Each arm of a toy robot turns by hand on one of these wheels, which carries the arm, clicks every 10 degrees and stops it 48 degrees either side of its middle position; the same piece serves left and right, so 200,000 are needed a year. Along the shoulder axis, from a plane 38.2 mm off the robot's centre and counted inward, it runs in an 11.25 mm hole in the torso's split side wall from 0.2 to 3.5 mm, meets a sprung 90 degree vee between 5.0 and 7.7 mm, whose free tip is 7.6 mm and whose flat leaf 9.3 mm behind the axis, and ends in a split 7.45 mm bearing from 8.2 to 10.2 mm. A fixed rib in front, 2.8 mm thick and level with the axis, reaches to 7.3 mm from it, and the arm brings a 6.2 mm square key, 4.6 mm deep with two rounder corners, and takes a 2.3 mm screw with a 4.4 mm head from inside.

Bearing, click teeth, stop and coupling all lie on one short axis, so they are one moulding. Acetal slides on the plastic torso and under the sprung vee without grease.

An 11 mm journal and a 7.2 mm spigot run in the two bearings, far enough apart to keep the arm from wobbling. Between them is a toothed disc, 17 mm across. It can't pass the 11.25 mm hole, so a child can't pull the arm out.

The teeth are 0.7 mm deep at 10 degrees, with flanks near 42 degrees that suit the vee and let it climb out either way.

In front the disc has a gap. Its sides are set off from the centre by half the rib's thickness, so after 48 degrees they land flat on the rib. The hub there is 6.75 mm in radius and passes the rib's tip by 0.55 mm.

The square socket has 0.075 mm of play on each side. A 1.6 mm floor takes the screw, whose head sinks into the spigot.

CAD program (build123d, mm):

```python
"""Detent wheel. Teeth for the leaf behind; in front, a gap whose sides land flat on the torso's stop rib.

Z = 0 is the plane 38.2 mm off the robot's centre. Z points outward, so depths counted inward are negative; X points forward, through the middle of the gap.
"""

import math
from build123d import *

FINE_DRAFT = 0.6
PLAY = 0.15
CLEAR_D = 2.6
WELL_D, WELL_FLOOR = 4.8, 1.6
SHOULDER_X = 38
JOURNAL_D, DETENT_R, DETENT_DEPTH, DETENT_PITCH, DETENT_GAP_R = 11, 8.5, 0.7, 10, 6.3
DETENT_Z, DETENT_FACE, DETENT_KEY, DETENT_KEY_END, ARM_STOP = -4.2, 3.6, 6.2, -4.6, 2.8
ARM_SWING = 48
SADDLE_X = (28, 30)
SPIGOT_D = 7.2


def slope(degrees):
    return math.tan(math.radians(degrees))


def polar(radius, degrees, centre=(0, 0)):
    return centre[0] + radius * math.cos(math.radians(degrees)), centre[1] + radius * math.sin(math.radians(degrees))


def flipped(corners):
    return [(c[0], -c[1], *c[2:]) for c in reversed(corners)]


def both_edges(half):
    """An outline that is symmetric about X, from its half at +Y."""
    return [*half, *(c for c in flipped(half) if c[1])]


def outline(corners, z=0, inset=0):
    """A closed wire of lines and arcs at height z, moved inward by inset."""
    points = [Vector(c[0], c[1], z) for c in corners]
    ways = [(b - a).normalized() for a, b in zip(points, points[1:] + points[:1])]
    hand = math.copysign(1, sum(a.cross(b).Z for a, b in zip(points, points[1:] + points[:1])))
    runs = []
    for corner, point, before, after in zip(corners, points, ways[-1:] + ways, ways):
        point = point + Vector(0, 0, hand).cross(before + after) * (inset / (1 + before.dot(after)))
        if len(corner) < 3 or not corner[2]:
            runs.append([point])
            continue
        turn = math.atan2(before.cross(after).Z, before.dot(after))
        radius = max(corner[2] - inset * math.copysign(1, turn * hand), 0.3)
        reach, sag = radius * math.tan(abs(turn) / 2), radius * (1 / math.cos(turn / 2) - 1)
        runs.append([point - before * reach, point + (after - before).normalized() * sag, point + after * reach])
    edges = []
    for run, following in zip(runs, runs[1:] + runs[:1]):
        edges += [Edge.make_three_point_arc(*run)] if len(run) > 1 else []
        edges.append(Edge.make_line(run[-1], following[0]))
    return Wire(edges)


def stepped(corners, levels):
    """An outline drawn through levels of (z, inset)."""
    return Solid.make_loft([outline(corners, z, inset) for z, inset in levels], ruled=True)


def prism(corners, z0, z1, inset=0, draft=FINE_DRAFT):
    """An outline drawn from z0 to z1, narrowing by the draft."""
    if not draft:
        return Solid.extrude(Face(outline(corners, z0, inset)), (0, 0, z1 - z0))
    return stepped(corners, [(z0, inset), (z1, inset + abs(z1 - z0) * slope(draft))])


def plate(corners, z0, z1, inset=0):
    return prism(corners, z0, z1, inset, 0)


def rib(corners, z0, z1):
    """A drafted rib from its root z0 to its tip z1, where it has that outline."""
    return prism(corners, z0, z1, -abs(z1 - z0) * slope(FINE_DRAFT))


def peg(at, d, z0, z1, draft=FINE_DRAFT):
    """A round boss or core pin from its root z0 to its tip z1, where it is d across."""
    plane = Plane((*at, z0), x_dir=(1, 0, 0), z_dir=(0, 0, z1 - z0))
    if not draft:
        return Solid.make_cylinder(d / 2, abs(z1 - z0), plane)
    return Solid.make_cone(d / 2 + abs(z1 - z0) * slope(draft), d / 2, abs(z1 - z0), plane)


def rod(at, d, z0, z1):
    return peg(at, d, z0, z1, 0)


def turned(profile, at=(0, 0)):
    """A profile of (radius, z) revolved about Z."""
    return Pos(*at) * Solid.revolve(Face(Plane.XZ * outline(profile)), 360, Axis.Z)


def detent_key(root, play=0):
    """The arm's square key or, with play, its socket; two rounder corners let it into the wheel one way only."""
    half = DETENT_KEY / 2 + play
    return rib(both_edges([(half, half, 1 + play), (-half, half, 2.6 + play)]), root, DETENT_KEY_END)


beside = ARM_STOP / 2 + 0.02
gap = ARM_SWING + math.degrees(math.asin(beside / DETENT_R))
steps = int((180 - gap) / (DETENT_PITCH / 2)) - 1
rim = [polar(DETENT_R - DETENT_DEPTH * (k % 2 == 0), 180 + k * DETENT_PITCH / 2) for k in range(-steps, steps + 1)]
back, end = DETENT_Z - DETENT_FACE, SADDLE_X[0] - 0.4 - SHOULDER_X
with BuildPart() as part:
    add(plate([polar(beside, ARM_SWING + 90), polar(DETENT_R, gap), *rim, polar(DETENT_R, -gap), polar(beside, -ARM_SWING - 90)], DETENT_Z, back))
    add(turned([(0, back), (DETENT_GAP_R, back), (DETENT_GAP_R + 0.45, back + 0.5), (DETENT_GAP_R + 0.45, DETENT_Z + 0.55),
         (JOURNAL_D / 2, DETENT_Z + 0.55), (JOURNAL_D / 2 - 0.04, 0), (JOURNAL_D / 2 - 0.34, 0.3), (0, 0.3)]))
    add(rod((0, 0), SPIGOT_D, back, end))
    add([detent_key(1, PLAY / 2), rod((0, 0), CLEAR_D, 0, back - 1), peg((0, 0), WELL_D, end - 1, DETENT_KEY_END - WELL_FLOOR)], mode=Mode.SUBTRACT)

result = part.part
```
